Square tubes telescope in the masts of a plastering machine. This piece sits in the end of an outer tube and guides the inner one. Datum: the outer tube's cut end.

1. Outer tube: 50 × 50 × 2 mm, raw inside. A weld seam stands up to 0.8 mm proud on one face.
2. Inner tube: 40 × 40 mm, corners of 4 mm radius. It slides at up to 150 mm/s and presses sideways with 300 N.
3. Guide rollers run along the outside of the outer tube and over this piece, and must not feel a step.
4. An M4 screw comes through the face opposite the seam, 20 mm from the datum. Its tip stands 2 mm inside the wall and must not touch the inner tube.
5. No lubrication; wet grit. Both tubes vary from lot to lot.
6. 900 a year.

Running dry in wet grit points to a plastic that doesn't swell, so acetal rather than nylon. The pressure is small: 300 N over 40 × 30 mm is 0.25 MPa.

A 6 mm flange, 50 mm square with the tube's own corner radius, continues the outer surface for the rollers. Below it a spigot of 45.7 mm goes 30 mm into the tube, with 0.3 mm of play. The bore is 40.4 mm, which leaves a 2.65 mm wall. One face has a channel 0.8 mm deep for the weld seam. Opposite it, a 4.1 mm hole takes the screw's tip, which ends 1 mm short of the inner tube, and still 0.65 mm when tube and bush have both taken up their play toward it.

At 900 a year a mould could be argued for. But tube sizes drift, and play here shows on the wall. Milled from a block, spigot and bore can be cut to each measured lot. The flange's 50 mm must follow the lot too, or the rollers would feel the difference.

The part in FreeCAD (millimetres):

```python
"""Mast bush. The flange is flush with its tube, for the rollers; the spigot points up from its seat, and a screw's tip stands in its hole."""

import FreeCAD as App
import Part
from FreeCAD import Vector

LEFT = Vector(-1, 0, 0)
WALL = 2  # wall of the frame tubes
MAST = 50
BUSH_SCREW, TIP_HOLE = 20, 4.1  # from a tube's end to the screw that keeps its bush, and the hole for its tip
TUBE_PLAY = 0.3
EXTENSION = 40
BUSH_FLANGE, BUSH_SPIGOT, BUSH_SLIDE = 6, 30, 0.4
SEAM_DEPTH = 0.8
SEAM_W = 8


def square(side, radius, z0, z1):
    box = Part.makeBox(side, side, z1 - z0, Vector(-side / 2, -side / 2, z0))
    uprights = [e for e in box.Edges if e.BoundBox.ZLength > (z1 - z0) / 2]
    return box.makeFillet(radius, uprights)


BUSH_SIDE, BUSH_BORE = MAST - 2 * WALL - TUBE_PLAY, EXTENSION + BUSH_SLIDE


def relief(side, flat, radius, z0, z1):
    """A shallow channel up the face that looks toward -x."""
    x = -(side / 2 - SEAM_DEPTH + radius)
    y = flat / 2
    a = Vector(x + radius, -y, z0)
    b = Vector(x + radius, y, z0)
    c = Vector(x - radius, y, z0)
    d = Vector(x - radius, -y, z0)
    section = Part.Wire([
        Part.LineSegment(a, b).toShape(),
        Part.Arc(b, Vector(x, y + radius, z0), c).toShape(),
        Part.LineSegment(c, d).toShape(),
        Part.Arc(d, Vector(x, -y - radius, z0), a).toShape(),
    ])
    return Part.Face(section).extrude(Vector(0, 0, z1 - z0))


p = square(MAST, 2 * WALL, -BUSH_FLANGE, 0)
p = p.fuse(square(BUSH_SIDE, 3, 0, BUSH_SPIGOT))
p = p.cut(square(BUSH_BORE, 4.2, -BUSH_FLANGE, BUSH_SPIGOT))
p = p.cut(relief(BUSH_SIDE, SEAM_W, 4, 0, BUSH_SPIGOT))
p = p.cut(Part.makeCylinder(TIP_HOLE / 2, 4, Vector(BUSH_SIDE / 2, 0, BUSH_SCREW), LEFT))

result = p.removeSplitter()
Part.show(result)
```
